A robot's wrist swings between the two sides of a fork, and this part carries the wrist's bearing on the side without a drive, under up to about 2.8 kN across the axis, while a cable reel's stem of 26 diameter turns through its middle. Measured from the fork's outer seat inward along the axis, the fork has a 54 H7 bore 7 deep and four M4 threads on a 67 circle, and a 40 x 52 x 7 ball bearing sits in the wrist from 9 to 16, whose inner ring must be free to slide 0.3. A cable bracket, 1.5 thick with a hole of 56.3, lies on the outside and shares the four screws; 200 pieces are needed a year, and every gram at the wrist counts.

Pilot and journal must run true to each other, and everything is round, so this is a turned piece. 6061-T6 keeps it light and is strong enough: the journal, 40 outside and 28 inside, sees only about 2 MPa in bending, because the bearing stands close to the fork.

The journal is a sliding fit, 39.98, so the inner ring can move, and the shoulder stops 0.3 short of the bearing. The 28 bore leaves the stem 1 all round.

The flange is 78 across and 5 thick. Its outer 1.5 is turned away down to a collar of 56. The bracket drops over the collar and lies flush, centred without extra pins, and the screws clamp 3.5 of flange beneath it. A hollow of 44 by 8 from the outside takes weight out and leaves walls of 5 and 4.

The part in CadQuery (millimetres):

```python
"""J5 support. z = 0 is its outer face and z runs inward; the fork's outer seat lies at z = 5."""

import cadquery as cq

CLEARANCE = {3: 3.4, 4: 4.5, 5: 5.5, 6: 6.6, 8: 9, 10: 11, 12: 13.5, 16: 18}
FIT = 0.04
LEAD_IN = 0.5
FLOAT = 0.3  # end play at the second bearing of a shaft
FORK_GAP = 40
POCKET_Y = 47
SUPPORT_PILOT, SUPPORT_FLANGE, SUPPORT_FLANGE_T, SUPPORT_BORE, J5_BEARING = 54, 78, 5, 28, (40, 52, 7)
SUPPORT_TAPS = (67, 45, 4, 4)  # circle diameter, start angle, count and thread
SUPPORT_HOLLOW = (44, 8)  # lightens the support from the flange's side: diameter and depth
SUPPORT_COLLAR = 56
LEAD_BRACKET_T = 1.5
WRIST_Y = 38

SUPPORT_STEPS = [POCKET_Y + SUPPORT_FLANGE_T - y for y in (POCKET_Y, FORK_GAP, WRIST_Y + FLOAT, WRIST_Y - J5_BEARING[2])]

flange, pilot, shoulder, end = SUPPORT_STEPS
r, journal, bore = (SUPPORT_PILOT - FIT) / 2, (J5_BEARING[0] - FIT / 2) / 2, SUPPORT_BORE / 2
hollow, floor = SUPPORT_HOLLOW[0] / 2, SUPPORT_HOLLOW[1]
support = (
    cq.Workplane("XZ")
    .polyline([
        (bore + 2, floor), (hollow, floor), (hollow, 0),
        (SUPPORT_COLLAR / 2 - LEAD_IN, 0), (SUPPORT_COLLAR / 2, LEAD_IN), (SUPPORT_COLLAR / 2, LEAD_BRACKET_T),
        (SUPPORT_FLANGE / 2, LEAD_BRACKET_T), (SUPPORT_FLANGE / 2, flange),
        (r, flange), (r, pilot - LEAD_IN), (r - LEAD_IN, pilot),
        (journal + 1.5, pilot), (journal + 1.5, shoulder),
        (journal, shoulder), (journal, end - LEAD_IN), (journal - LEAD_IN, end),
        (bore + 2, end), (bore, end - 2), (bore, floor + 2),
    ])
    .close()
    .revolve(360, (0, 0, 0), (0, 1, 0))
)

circle, start, count, thread = SUPPORT_TAPS
holes = (
    cq.Workplane("XY")
    .polarArray(circle / 2, start, 360, count)
    .circle(CLEARANCE[thread] / 2)
    .extrude(flange + 1)
)

result = support.cut(holes)
```
